A drone's 8.5 kg battery is dropped in from above between two beams, often in a hurry. This piece, one on each beam, must lead it to its place and hold it sideways.

Datum: the beam's inner face and top edge, at the battery's middle. The beam is 55 mm high. The battery's side ends up 18 mm from the face, and its socket allows 1 mm of float. A recess 2 mm deep in that side reaches 26 mm either way from the middle, and up to 10.5 mm below the beam's top edge. Along the beam there is 65 mm free between two tray flanges. M4 threads are in the beam, 8 mm either side of the middle and 40.5 mm down.

On one side the same screws also hold a spring leaf, 30 mm wide, with its back 13.2 mm off the beam. Above the screws it must be able to flex toward the beam.

A 2 g jolt presses with 170 N. Rain and spray get in. 2,000 a year.

The battery slides on this piece at every swap, so I want a smooth, tough moulding: glass-filled nylon, with one shape for both sides.

Four upright ribs stand on a 2.5 mm back plate, 64 mm wide to fit between the flanges. Their edges stop 17.6 mm from the beam, which leaves the battery 0.4 mm a side, inside the socket's float.

The ribs start 8.5 mm above the beam, only 1 mm out from its face, and slope inward over 38 mm of height. A battery lowered off centre therefore meets the slope and not the beam's edge. A 20 mm radius eases it into the straight part.

The ribs sit in pairs, 19 and 28 mm from the middle. That leaves 35 mm between them for the leaf to bend. Once the battery is down, the inner two face its recess, so the outer two hold it, with 85 N each in the jolt. Two bosses, 13.2 mm high, carry the leaf and the screw heads. The ribs have 0.6° of draft and narrow toward the battery, so the mould draws straight off them on that side.

CAD program (OpenSCAD, mm):

```openscad
// Battery guide.
// Stands on a beam's inner face, at y = 150; the beam's top edge is at z = 552.5, and x = 0 is the battery's middle.

$fn = 96;
eps = 0.01;

BEAM_Y = 150;
SKIN = 2.5;
RIB_COVE = 0.8;
GUIDE_Y = 132.4;
GUIDE_Z = [499, 523, 561];
GUIDE_RIBS = [19, 28];  // the ribs funnel the pack to 0.4 a side
GUIDE_SCREW = [8, 512];
CATCH_Y = 136;
CATCH_T = 0.8;

z0 = GUIDE_Z[0];
knee = GUIDE_Z[1];
z1 = GUIDE_Z[2];
screw_x = GUIDE_SCREW[0];
screw_z = GUIDE_SCREW[1];
half = GUIDE_RIBS[1] + 4;
rib = 1.3;
reach = BEAM_Y - GUIDE_Y + 1;  // the funnel trims the last millimetre

// The side view that trims the ribs, with the knee rounded.
module funnel(r = 20) {
    lean = atan2(BEAM_Y - 1 - GUIDE_Y, z1 - knee);
    steps = 16;
    rotate([90, 0, 90])
        linear_extrude(2 * half + 2, center = true)
            polygon(concat(
                [[BEAM_Y + 1, z0 - 1], [BEAM_Y + 1, z1 + 1], [BEAM_Y - 1, z1 + 1], [BEAM_Y - 1, z1]],
                [for (i = [0:steps])
                    let (a = 180 - lean * (1 - i / steps))
                    [GUIDE_Y + r + r * cos(a), knee - r * tan(lean / 2) + r * sin(a)]],
                [[GUIDE_Y, z0 - 1]]
            ));
}

// The outline with rounded corners; it narrows by the draft away from the beam.
module envelope(r = 2, draft = 1) {
    translate([0, BEAM_Y, 0])
        rotate([90, 0, 0])
            hull()
                for (x = [-half + r, half - r], z = [z0 + r, z1 - r])
                    translate([x, z, 0])
                        cylinder(h = reach, r1 = r, r2 = r - reach * tan(draft));
}

// The skin and its ribs, with coves between them.
module ribbed_skin(draft = 0.6) {
    tip = rib - reach * tan(draft);
    translate([0, 0, z0 - 1])
        linear_extrude(z1 - z0 + 2)
            offset(r = -RIB_COVE) offset(delta = RIB_COVE) {
                translate([-half - 1, BEAM_Y - SKIN])
                    square([2 * half + 2, SKIN + 1]);
                for (x = GUIDE_RIBS, s = [1, -1])
                    translate([s * x, BEAM_Y])
                        polygon([[-rib, 0], [-tip, -reach], [tip, -reach], [rib, 0]]);
            }
}

// A screw boss with a cove at its foot.
module boss(d = 11, draft = 1) {
    length = BEAM_Y - CATCH_Y - CATCH_T;
    cove_z = SKIN + RIB_COVE;
    cove_x = d / 2 - cove_z * tan(draft) + RIB_COVE / cos(draft);
    steps = 24;
    rotate([90, 0, 0])
        rotate_extrude()
            polygon(concat(
                [[0, 0], [cove_x, 0]],
                [for (i = [0:steps])
                    let (a = 270 - (90 - draft) * i / steps)
                    [cove_x + RIB_COVE * cos(a), cove_z + RIB_COVE * sin(a)]],
                [[d / 2 - length * tan(draft), length], [0, length]]
            ));
}

// A screw hole that widens towards the beam.
module screw_hole(d = 4.3, draft = 0.5) {
    length = BEAM_Y - CATCH_Y + eps;
    rotate([-90, 0, 0])
        cylinder(h = length, r1 = d / 2, r2 = d / 2 + length * tan(draft));
}

module battery_guide() {
    difference() {
        intersection() {
            union() {
                ribbed_skin();
                for (x = [screw_x, -screw_x])
                    translate([x, BEAM_Y, screw_z])
                        boss();
            }
            envelope();
            funnel();
        }
        for (x = [screw_x, -screw_x])
            translate([x, CATCH_Y, screw_z])
                screw_hole();
    }
}

battery_guide();
```
